- Job: sheds about 7 W that climbs from a print head's hot end, in room air of up to 35 °C.
- Datum: the motor's axis, and the front face of an aluminium bar that delivers the heat. That face is 42 mm wide and spans 9 to 21 mm below the axis.
- Two M3 screws clamp part and fan to the bar, 15.5 mm either side of the axis and 15.5 mm below it.
- Fan: 40 x 40 mm frame, 38 mm bore, blowing toward the bar. The screws' length puts its rear face 12 mm in front of the datum face.
- On the axis, a turning hub of 10 mm diameter projects 1.5 mm past the datum face, and a 5 mm shaft 4 mm.
- A lever moves just behind the datum face, above the bar.
- A closed deck lies 21 mm below the axis.
- Needed: 20,000 a year.

The deck blocks the way down, so the fins run sideways and the air leaves at both sides. That also makes the part a plain extrusion in 6063-T6, cut to 40 mm, matching the fan.

Twelve gaps at 3.25 mm pitch leave 13 fins. They are 9.8 mm high on a 2.2 mm base and taper from 1.3 to 0.9 mm, with round roots for the die. The fins offer about 85 cm²; at 40 W/m²K, 7 W lifts them some 20 K above the air. That estimate leaves out the motor's own heat and needs a test.

The extruded tips are rounded, so 0.5 mm is faced off to give the fan flat ground. The back is flat for contact with the bar and clearance to the lever.

A 12 mm hole clears hub and shaft. At the two lower corners the fins are milled away over 9 x 9 mm, down to a 2 mm floor, so that the screws pass through 3.4 mm holes. The finish is black anodising.

CAD program (FreeCAD, mm):

```python
"""Heatsink."""

import FreeCAD as App
import Part
from FreeCAD import Vector

M3_CLEAR = 3.4
DECK_Z = 38.5
MOTOR_W = 42
MOTOR_HOLES = 31
AXIS_Z = DECK_Z + MOTOR_W / 2
SCREW_Z = AXIS_Z - MOTOR_HOLES / 2
SINK_W = 40
SINK_T = 12
SINK_BASE = 2.2
FIN_GAPS, FIN_PITCH, FIN_TIP, FIN_ROOT, ROOT_R = 12, 3.25, 0.9, 1.3, 0.9
TIP_STOCK = 0.5  # the round tips are faced off, so that the fan bears on flats
NOTCH, NOTCH_R, NOTCH_FLOOR = 9, 3.5, 2
SINK_HOLE = 12  # room for the gear's hub

height, mouth, root = SINK_T + TIP_STOCK, (FIN_PITCH - FIN_TIP) / 2, (FIN_PITCH - FIN_ROOT) / 2
profile = [(-height, -mouth), (-SINK_BASE, -root), (-SINK_BASE, root), (-height, mouth), (-height, -mouth)]
gap = Part.Face(Part.makePolygon([Vector(x, -SINK_W / 2, z) for x, z in profile])).extrude(Vector(0, SINK_W, 0))
root_edges = [e for e in gap.Edges if e.BoundBox.YLength > 1 and e.CenterOfMass.x > -SINK_BASE - 0.01]
gap = gap.makeFillet(ROOT_R, root_edges)
gaps = [gap.translated(Vector(0, 0, (i - (FIN_GAPS - 1) / 2) * FIN_PITCH)) for i in range(FIN_GAPS)]

# The fins are cut away round the long screws
notch = Part.makeBox(SINK_T, 2 * NOTCH, 2 * NOTCH, Vector(-NOTCH_FLOOR - SINK_T, -NOTCH, -NOTCH))
notch = notch.makeFillet(NOTCH_R, [e for e in notch.Edges if e.BoundBox.XLength > 1])
notches = [notch.translated(Vector(0, y, -SINK_W / 2)) for y in (-SINK_W / 2, SINK_W / 2)]

holes = [Part.makeCylinder(SINK_HOLE / 2, SINK_T, Vector(-SINK_T, 0, 0), Vector(1, 0, 0))]
for y in (-MOTOR_HOLES / 2, MOTOR_HOLES / 2):
    holes.append(Part.makeCylinder(M3_CLEAR / 2, SINK_T, Vector(-SINK_T, y, SCREW_Z - AXIS_Z), Vector(1, 0, 0)))

heatsink = Part.makeBox(SINK_T, SINK_W, SINK_W, Vector(-SINK_T, -SINK_W / 2, -SINK_W / 2))
for tool in gaps + notches + holes:
    heatsink = heatsink.cut(tool)

result = heatsink.removeSplitter()
Part.show(result)
```
